Design the sheet for a small induction rotor: 12 mm of stack in each of 100,000 motors a year, two poles, 50 Hz, running near 2,500 rpm.

Everything is concentric with the shaft. The stator bore is 24.6 mm, and the air gap should be about 0.3 mm. The shaft is 2.98 mm, with a knurl of 3.08 mm that will be pressed into the finished stack. The conductors are die-cast in aluminium A380 straight through the sheets, under pressure, and joined at both ends by rings of 23.6 mm outside and 7 mm inside diameter. A380 has about four times the resistance of copper, so the bars need all the section that the steel can spare. During casting the stack stands on a loose mandrel, whose slanting key, just under 0.8 mm wide, must turn each sheet a little further than the last.

The sheet is coated electrical steel M400-50A, 0.5 mm thick, so each stack takes 24, and 2.4 million a year justify a progressive die.

At 24 mm across it leaves the 0.3 mm gap. There are 13 slots; the odd number means that no two bars lie opposite each other. Round slots would leave teeth that widen inward, steel that the flux doesn't need. Pear-shaped slots, 3.2 mm wide outside and 6.1 mm deep, keep the teeth parallel at 1.5 mm and give each bar 13.7 mm2.

The slots are closed by a 0.6 mm bridge at the rim, which keeps the cast metal in. Their feet end at a radius of 5.3 mm, well within the end rings.

The 3.00 mm bore lets the plain shaft through and gives the knurl 0.08 mm to bite. A 0.8 mm keyway, reaching to 2.2 mm radius, follows the mandrel's key.

CAD program (CadQuery, mm):

```python
"""Rotor lamination."""

from math import cos, radians, sin
import cadquery as cq

SHEET_T = 0.5
PUNCH_R = 0.3
ROTOR_D, BARS, BAR_D, BAR_R, BAR_FOOT_R = 24, 13, 3.2, 9.8, 6  # a bar's round head and round foot are centred on these radii
KEYWAY_W, KEYWAY_R = 0.8, 2.2  # the skewed key of the casting mandrel runs in it
SHAFT_D = 3


def polar(radius, angle, x=0):
    return (x + radius * cos(radians(angle)), radius * sin(radians(angle)))


def keyway():
    return (
        cq.Workplane("XY")
        .center(KEYWAY_R - SHAFT_D / 4, 0)
        .rect(SHAFT_D / 2, KEYWAY_W)
        .extrude(SHEET_T)
        .edges("|Z")
        .fillet(PUNCH_R)
    )


def bar_section():
    """A pear, whose flanks leave parallel teeth between the bars."""
    flank = 180 / BARS
    foot_d = BAR_D - 2 * (BAR_R - BAR_FOOT_R) * sin(radians(flank))
    head, foot = [[polar(d / 2, side * (90 + flank), r) for side in (1, -1)] for r, d in ((BAR_R, BAR_D), (BAR_FOOT_R, foot_d))]
    return (
        cq.Workplane("XY")
        .moveTo(*head[1])
        .threePointArc((BAR_R + BAR_D / 2, 0), head[0])
        .lineTo(*foot[0])
        .threePointArc((BAR_FOOT_R - foot_d / 2, 0), foot[1])
        .close()
    )


sheet = (
    cq.Workplane("XY")
    .circle(ROTOR_D / 2)
    .circle(SHAFT_D / 2)
    .extrude(SHEET_T)
    .cut(keyway())
)

bar = bar_section().extrude(SHEET_T)
for i in range(BARS):
    sheet = sheet.cut(bar.rotate((0, 0, 0), (0, 0, 1), i * 360 / BARS))

result = sheet
```
